Two gripper jaws slide in opposite directions, 3 mm either way from mid-stroke, in this housing. It also closes the air cylinder below. Datum: centre of the joint face, X along the travel.

- Jaws: outer faces at Y ±8.2, undersides at Z 7.3. Each runs on two rows of 2 mm crossed rollers, centred at Y ±8.6, Z 9.7 and 15.5, in 0.6 mm cages.
- Four 4 × 13.8 mm needles stand at X ±6.5 and ±10.8, Y 0, with their lower ends at Z 5.2. They press the jaws outwards.
- A 7.96 mm rod passes through the centre, sealed against 8 bar.
- Cylinder: 40 × 26 mm face, 21 mm H7 register; M3 screws at (±10.4, ±9.2) enter 4.2 mm; a 3 mm dowel at (12, 5.3) enters 3.2 mm. The piston stops at Z −3.5.
- Side mounting: M3 screws at X ±16, Z 4.
- Face at Y −13: a 24 × 9 × 0.3 mm label, centred at Z 12.5, and two M3 threads, 6 mm deep, at X ±5, Z 4.4.
- Roller load 100 N; 2,000 a year.

The rollers decide the material. Their grooves are cut straight into the walls, so the housing is 16MnCr5, milled from bar, case-hardened and ground. Separate rails would need more thickness.

An 18 mm channel leaves 0.8 mm beside each jaw for the 0.6 mm cage. It is open at both ends, so the wheel can run through. The walls are 4 mm thick, down to 2.0 mm where shallow pockets in the back lie behind a groove. Lead-ins at one end let the filled cages be pushed in.

Each needle stands in a 4.15 mm pocket, 1.8 mm deep in the floor. At 4.3 mm pitch only a 0.15 mm web would remain between pockets, so a 2.5 mm slot removes it.

Underneath, a turned 20.95 mm spigot carries the O-ring groove. A 15 mm boss, 0.5 mm high, stops the piston and leaves room for air around it. The 8 mm rod guide has its seal groove inside the spigot.

CAD program (build123d, mm):

```python
"""Guide housing."""

import math
from build123d import *

WIDTH, DEPTH = 40, 26
CORNER = 1.5  # chamfer of the upright edges
EDGE = 0.2  # broken edges
MOUTH = 0.3  # chamfer at the mouth of a hole
MOUNT_PITCH = 32  # cross holes
DRILL_POINT = 118
CORE = {2.5: 2.05, 3: 2.5, 4: 3.3, 5: 4.2}  # tap drills
REGISTER_D = 21
BORE_LEAD, LEAD_ANGLE = 0.6, 30  # lead-in of the cylinder's register: the O-ring groove begins where it ends; the raceways' lead-ins have the same angle
TIE_X, TIE_Y = 10.4, 9.2  # housing screws
TIE_M = 3
DOWEL_X = 12
DOWEL_Y = 5.3
HOUSING_H, TOP_CHAMFER, TOP_BREAK = 20, 2, 0.3
CHANNEL_W, FLOOR = 18, 7
ROOT_R = 0.5  # inside corners of the channel and of the back's pockets, against quench cracks
ROW_MID, ROW_PITCH = 12.6, 5.8  # the two raceways in each wall
CROSS_D, CROSS_Z = 3.2, 4  # side mounting, for M3 screws
CROSS_CBORE, CROSS_SINK = 5.8, 3  # for their heads, in the back
FLUTES, FLUTE_W, FLUTE_PITCH = 4, 7, 9.5  # shallow pockets in the back, which leave ribs between them
FLUTE_Z, FLUTE_DEPTH, FLUTE_R = 9.2, 1, 1.8
SIDE_M, SIDE_PITCH, SIDE_Z, SIDE_THREAD, SIDE_DRILL = 3, 10, 4.4, 6, 7  # depths
LABEL_L = 24
LABEL_W = 9
LABEL_Z = 12.5
RECESS_PLAY, RECESS_DEPTH = 0.6, 0.4
SPIGOT_D, SPIGOT_H, STOP_D, STOP_H = REGISTER_D - 0.05, 3, 15, 0.5
ORING_GLAND = 0.75
ORING_GROOVE = 1.5
GUIDE_D = 8  # H7, guides the rod
QUAD_GLAND = 1.55
QUAD_GROOVE = 2.2
ROD_SEAL_Z = -1.2
TIE_THREAD, TIE_DRILL = 5, 5.8
DOWEL_HOLE, DOWEL_HOLE_DEPTH = 3.1, 3.8
ROLLER_D = 2
CAGE_GAP = 0.8  # between wall and jaw
UPRIGHT_L = 13.8
UPRIGHT_X, UPRIGHT_PITCH, UPRIGHT_FLOAT = 6.5, 4.3, 0.2  # float: under the jaws' lips
POCKET_D, TRACK_W = 4.15, 2.5  # each stands in its own pocket of the floor; a slot takes the thin webs out
JAW_TOP, LIP_T = 20.1, 0.9
ROD_D = 7.96
LEAD_SLOPE = math.tan(math.radians(LEAD_ANGLE))
ORING_ROOT = REGISTER_D - 2 * ORING_GLAND
ROWS = (ROW_MID - ROW_PITCH / 2, ROW_MID + ROW_PITCH / 2)
ROW_Y = (CHANNEL_W - CAGE_GAP) / 2
LIP_Z = JAW_TOP - LIP_T
TIES = [(sx * TIE_X, sy * TIE_Y) for sx, sy in ((-1, -1), (1, -1), (1, 1), (-1, 1))]
MOUNTS = (-MOUNT_PITCH / 2, MOUNT_PITCH / 2)
SIDES = (-SIDE_PITCH / 2, SIDE_PITCH / 2)
FLUTE_XS = [(i - (FLUTES - 1) / 2) * FLUTE_PITCH for i in range(FLUTES)]
UPRIGHT_XS = [side * (UPRIGHT_X + i * UPRIGHT_PITCH) for side in (-1, 1) for i in range(2)]
UPRIGHT_Z = LIP_Z - UPRIGHT_FLOAT - UPRIGHT_L / 2
POCKET_DEPTH = FLOOR - UPRIGHT_Z + UPRIGHT_L / 2


def point_length(d):
    return d / 2 / math.tan(math.radians(DRILL_POINT / 2))


def turned(profile):
    """A solid of revolution about Z, from (radius, height) corners."""
    with BuildPart() as part:
        with BuildSketch(Plane.XZ) as section:
            Polygon(*profile, align=None)
        revolve(section.sketch, Axis.Z)
    return part.part


def drilled(d, depth, mouth=MOUTH):
    """A drilled hole with a chamfered mouth, going down from z = 0."""
    r = d / 2
    return turned([(0, 0), (r + mouth, 0), (r, -mouth), (r, -depth), (0, -depth - point_length(d))])


def tapped(m, thread, drill, flat=False):
    """A blind thread with its core hole and chamfered mouth, going down from z = 0."""
    r, core = m / 2, CORE[m] / 2
    tip = drill + (0 if flat else point_length(CORE[m]))
    return turned([(0, 0), (r + MOUTH, 0), (r, -MOUTH), (r, -thread), (core, -thread), (core, -drill), (0, -tip)])


def through(d, length, mouth=EDGE):
    """A through hole with both mouths chamfered, going down from z = 0."""
    r = d / 2
    return turned([(0, 0), (r + mouth, 0), (r, -mouth), (r, mouth - length), (r + mouth, -length), (0, -length)])


def sink(hole, places, normal):
    """Cuts a hole at each place of a face that looks along normal."""
    with Locations(*[Plane(place, z_dir=normal) for place in places]):
        add(hole, mode=Mode.SUBTRACT)


def raceways(sides):
    """The square that a row of crossed rollers runs in, for each row on these sides."""
    with Locations(*[(side * ROW_Y, z) for side in sides for z in ROWS]):
        Rectangle(ROLLER_D, ROLLER_D, rotation=45, mode=Mode.SUBTRACT)


def flare(wider, length):
    """The lead-in of a raceway, going down from z = 0."""
    with BuildPart() as mouth:
        for side, z in ((ROLLER_D + 2 * wider, 0), (ROLLER_D, -length)):
            with BuildSketch(Plane.XY.offset(z)):
                Rectangle(side, side, rotation=45)
        loft()
    return mouth.part


def flute():
    """A pocket of the back, open toward the top, going down from z = 0."""
    with BuildPart() as pocket:
        with BuildSketch():
            RectangleRounded(FLUTE_W, HOUSING_H, FLUTE_R, align=(Align.CENTER, Align.MIN))
        extrude(amount=-FLUTE_DEPTH)
        fillet(pocket.edges().group_by(Axis.Z)[0], ROOT_R)
    return pocket.part


r, low, groove = SPIGOT_D / 2, -SPIGOT_H - STOP_H, -BORE_LEAD - ORING_GROOVE
spigot = turned([(0, 0), (r, 0), (r, -BORE_LEAD), (ORING_ROOT / 2, -BORE_LEAD), (ORING_ROOT / 2, groove), (r, groove),
                 (r, MOUTH - SPIGOT_H), (r - MOUTH, -SPIGOT_H), (STOP_D / 2, -SPIGOT_H), (STOP_D / 2, low), (0, low)])
pocket = turned([(0, 0), (POCKET_D / 2 + MOUTH, 0), (POCKET_D / 2, -MOUTH), (POCKET_D / 2, -POCKET_DEPTH), (0, -POCKET_DEPTH)])
mouth, back_pocket = flare(MOUTH, MOUTH / LEAD_SLOPE), flute()
guide = through(GUIDE_D, FLOOR - low, MOUTH)
cross_hole = through(CROSS_D, DEPTH)
side_thread = tapped(SIDE_M, SIDE_THREAD, SIDE_DRILL)
tie_thread = tapped(TIE_M, TIE_THREAD, TIE_DRILL, flat=True)
dowel_hole = drilled(DOWEL_HOLE, DOWEL_HOLE_DEPTH)
with BuildPart() as housing:
    with BuildSketch() as outline:
        Rectangle(WIDTH, DEPTH)
        chamfer(outline.vertices(), CORNER)
    extrude(amount=HOUSING_H)
    chamfer(housing.edges().group_by(Axis.Z)[0], EDGE)
    chamfer(housing.edges().group_by(Axis.Z)[-1], TOP_BREAK)
    # The section: chamfered shoulders, the channel and its four raceways
    with BuildSketch(Plane.YZ) as section:
        Rectangle(DEPTH, HOUSING_H, align=(Align.CENTER, Align.MIN))
        chamfer(section.vertices().group_by(Axis.Y)[-1], TOP_CHAMFER)
        with Locations((0, FLOOR)):
            Rectangle(CHANNEL_W, HOUSING_H, align=(Align.CENTER, Align.MIN), mode=Mode.SUBTRACT)
        fillet(section.vertices().group_by(Axis.Y)[1], ROOT_R)
        chamfer(section.vertices().group_by(Axis.Y)[-1].sort_by(Axis.X)[1:3], TOP_BREAK)
        raceways((-1, 1))
    extrude(amount=WIDTH / 2, both=True, mode=Mode.INTERSECT)
    # The rows of rollers go in at the -X end
    sink(mouth, [(-WIDTH / 2, side * ROW_Y, z) for side in (-1, 1) for z in ROWS], (-1, 0, 0))
    # Pockets of the upright rollers
    sink(pocket, [(x, 0, FLOOR) for x in UPRIGHT_XS], (0, 0, 1))
    with BuildSketch(Plane.XY.offset(FLOOR)):
        Rectangle(2 * max(UPRIGHT_XS), TRACK_W)
    extrude(amount=-POCKET_DEPTH, mode=Mode.SUBTRACT)
    # The spigot closes the cylinder; the rod's guide and seal groove run through it
    add(spigot)
    sink(guide, [(0, 0, FLOOR)], (0, 0, 1))
    with Locations((0, 0, ROD_SEAL_Z)):
        Cylinder(ROD_D / 2 + QUAD_GLAND, QUAD_GROOVE, mode=Mode.SUBTRACT)
    sink(tie_thread, [(x, y, 0) for x, y in TIES], (0, 0, -1))
    sink(dowel_hole, [(DOWEL_X, DOWEL_Y, 0)], (0, 0, -1))
    # Long side: cross holes, two threads and the label's recess
    sink(cross_hole, [(x, -DEPTH / 2, CROSS_Z) for x in MOUNTS], (0, -1, 0))
    sink(side_thread, [(x, -DEPTH / 2, SIDE_Z) for x in SIDES], (0, -1, 0))
    with BuildSketch(Plane.XZ.offset(DEPTH / 2)):
        with Locations((0, LABEL_Z)):
            SlotOverall(LABEL_L + RECESS_PLAY, LABEL_W + RECESS_PLAY)
    extrude(amount=-RECESS_DEPTH, mode=Mode.SUBTRACT)
    # Back: counterbores, and the pockets between the ribs
    with BuildSketch(Plane.XZ.offset(-DEPTH / 2)):
        with Locations(*[(x, CROSS_Z) for x in MOUNTS]):
            Circle(CROSS_CBORE / 2)
    extrude(amount=CROSS_SINK, mode=Mode.SUBTRACT)
    with Locations(*[Plane((x, DEPTH / 2, FLUTE_Z), x_dir=(-1, 0, 0), z_dir=(0, 1, 0)) for x in FLUTE_XS]):
        add(back_pocket, mode=Mode.SUBTRACT)

result = housing.part
```
